- Insulating barrier in a rack power strip, between the back of a low-voltage circuit board and loose 230 V wires.
- The board is 48 × 242 mm; the steel case is 50 mm wide inside.
- It lies on four round spacers, 6 mm outside, that hold it 6 mm off the board. M3 screws pass through at (0, 116), (0, −100.5) and (±19.5, −32) mm from the display's datum; the board's centre is at (0, 0).
- Wires may rest on it; it carries no other load.
- Air up to 45 °C; it must not feed a fire.
- 10,000 a year.

Only a flat sheet is needed, so I cut it from flame-retardant polycarbonate film with a steel-rule die. That tool is cheap, and 10,000 a year don't justify a mould.

The film is 0.5 mm thick. Between the spacers it may bow under the wires, but it still lies between them and the board. At 49 × 248 mm it overlaps the board by 0.5 mm at each side and 3 mm at each end, and still drops into the 50 mm case with 0.5 mm a side.

Four 3.6 mm holes clear the M3 screws by 0.3 mm all round and are smaller than the 6 mm spacers, which therefore support the film at every screw. The corners have a 2 mm radius.

CAD program (CadQuery, mm):

```python
"""Liner. Keeps the mains harness off the network board."""

import cadquery as cq

POST_HOLE = 3.6
BOARD_CORNER = 2
NETWORK_POSTS = [(0, 116), (0, -100.5), (-19.5, -32), (19.5, -32)]  # the four M3 screws, from the board's centre
LINER_T = 0.5
LINER_SIZE = (49, 248)

result = (
    cq.Workplane("XY")
    .rect(*LINER_SIZE)
    .extrude(LINER_T)
    .edges("|Z")
    .fillet(BOARD_CORNER)
    .faces(">Z")
    .workplane(origin=(0, 0, LINER_T))
    .pushPoints(NETWORK_POSTS)
    .hole(POST_HOLE)
)
```
